At each end of a motion table's tilt axis, a housing encloses either an encoder or a slip ring, and one design must serve both ends: 60 a year. It mounts on a steel neck, 129.97 across and chamfered 0.5 at its end, with eight M3 on a 120 circle in its end face, the datum; the first is 22.5° round from x. Read head, board and plugs stand on a surface 4 out from there, reach a radius of 63.5, and use the same eight threads; a slip ring's plug needs two M3 at (±20, −45). Everything ends 24.5 out, under a 144 lid held by eight M3 on a 135 circle, the first on x. An 80 passage must stay open for the rotor. A harness comes through a 32 x 13 slot centred at (0, −54.5), and a motor's lead needs a 13 wide way at radius 47, 40° round, which also lets its plug pass. Someone may lean on it with 500 N, 13 out from the datum.

The drum is both a cover and the mounting deck for the electrical parts, so its floor is the important feature. It is turned from 6061-T6 tube, then drilled and milled from the lid's end.

The 4 thick floor puts the deck at its given height. Its eight 3.4 holes let the same screws hold the drum and, where needed, bracket, board or plug. A skirt 2 long fits over the neck and takes the leaning load directly. After both chamfers 1 of it bears: 500 / (130 x 1) = 3.8 MPa. The screws then only resist 500 x 0.014 = 7 N m.

Inside, the bore is 128, just over the bracket's 127. Outside it is 144, which leaves an 8 wall for the lid's M3 threads. The depth of 21 above the deck clears the tallest plug by 0.5. The harness slot, the lead's notch and both plug threads are in every drum, so either end can take it.

The part in FreeCAD (millimetres):

```python
"""Pod drum. z = 0 is the deck, 4 out from the datum (the neck's end face), and z points out to the lid.

POD_END and the 254 in POD_START are measured along the tilt axis from the middle of the machine.
"""

import math

import FreeCAD as App
import Part
from FreeCAD import Vector

POD_END = 284
LEAD = 0.5  # lead-in chamfer
PITCH = {3: 0.5, 4: 0.7, 5: 0.8, 6: 1, 8: 1.25, 10: 1.5}
CORE = {3: 2.5, 4: 3.3, 5: 4.2, 6: 5, 8: 6.8, 10: 8.5}
CLEAR = {3: 3.4, 4: 4.5, 5: 5.5, 6: 6.6, 8: 9, 10: 11, 12: 13.5}
POINT = 140  # carbide drills
RUN_ON = 3  # pitches of core hole under a blind thread


def polar(r, angle):
    return Vector(r * math.cos(math.radians(angle)), r * math.sin(math.radians(angle)), 0)


def circle(pcd, count, start=0):
    return [polar(pcd / 2, start + 360 * k / count) for k in range(count)]


ROOM = 21  # deck to lid
DECK_PCD = 120
DECK_SCREWS = circle(DECK_PCD, 8, 22.5)
LEAD_AT = 40
HARNESS_PLUG_Y = {"azimuth": -81, "tilt": -45, "spin": -61, "well": 27}  # of its two screws
HARNESS_PLUG_PITCH = 40
COVER_THREAD = 7
LID_T = 3
POD_DECK = POD_END - LID_T - ROOM
POD_D, POD_START, POD_BORE, POD_FLOOR, POD_EYE = 144, 254 - POD_DECK, 128, 4, 80
LID_SCREWS = circle(135, 8)
NECK_D = 130
SLOT_Y = -54.5
SLOT_LONG = 32
SLOT_W = 13
LEAD_R, LEAD_NOTCH = 47, 13  # the motor's lead and its plug pass the drum's floor
POD_DRUM = ([(POD_D, POD_START, LEAD), (POD_D, ROOM)],
            [(NECK_D, POD_START, LEAD), (NECK_D, -POD_FLOOR), (POD_EYE, -POD_FLOOR, LEAD), (POD_EYE, 0, LEAD), (POD_BORE, 0), (POD_BORE, ROOM, LEAD)])


def section(outside, inside):
    """Half section in the XZ plane from rows of diameter, z and, where there is one, chamfer."""
    rows = outside + inside[::-1]
    corners = [Vector(row[0] / 2, 0, row[1]) for row in rows]
    points = []
    for k, row in enumerate(rows):
        if len(row) > 2:
            for neighbour in (corners[k - 1], corners[(k + 1) % len(rows)]):
                points.append(corners[k] + (neighbour - corners[k]).normalize() * row[2])
        else:
            points.append(corners[k])
    return Part.Face(Part.makePolygon(points + points[:1]))


def turned(profile):
    return profile.revolve(Vector(0, 0, 0), Vector(0, 0, 1), 360)


def cone(d):
    """Height of a drill's point."""
    return d / 2 / math.tan(math.radians(POINT / 2))


def hole_form(*rows):
    return turned(section(list(rows), [(0, rows[0][1] - cone(rows[0][0])), (0, 0)]))


def tapped(size, depth):
    floor = -depth - RUN_ON * PITCH[size]
    return hole_form((CORE[size], floor), (CORE[size], -depth), (size, -depth), (size, 0))


def through(d, depth, point):
    return Part.makeCylinder(d / 2, depth, point - Vector(0, 0, depth))


def harness_plug_holes(place):
    return [Vector(side * HARNESS_PLUG_PITCH / 2, HARNESS_PLUG_Y[place], 0) for side in (1, -1)]


def slot(start, end, width):
    """Slot outline between the centres of its two round ends."""
    along = (end - start).normalize() * (width / 2)
    side = Vector(-along.y, along.x, 0)
    outline = [
        Part.LineSegment(start - side, end - side),
        Part.Arc(end - side, end + along, end + side),
        Part.LineSegment(end + side, start + side),
        Part.Arc(start + side, start - along, start - side),
    ]
    return Part.Face(Part.Wire([edge.toShape() for edge in outline]))


def cable_slot():
    reach = (SLOT_LONG - SLOT_W) / 2
    return slot(Vector(-reach, SLOT_Y, 0), Vector(reach, SLOT_Y, 0), SLOT_W)


def lead_notch():
    # centred on the edge of the eye
    return slot(polar(POD_EYE - LEAD_R, LEAD_AT), polar(LEAD_R, LEAD_AT), LEAD_NOTCH)


drum = turned(section(*POD_DRUM))
cuts = [cable_slot().extrude(Vector(0, 0, -POD_FLOOR))]
cuts += [through(CLEAR[3], POD_FLOOR, point) for point in DECK_SCREWS]
cuts.append(lead_notch().extrude(Vector(0, 0, -POD_FLOOR)))
cuts += [through(3, POD_FLOOR, point) for point in harness_plug_holes("tilt")]
lid_hole = tapped(3, COVER_THREAD)
cuts += [lid_hole.translated(point + Vector(0, 0, ROOM)) for point in LID_SCREWS]

result = drum.cut(cuts)
Part.show(result)
```
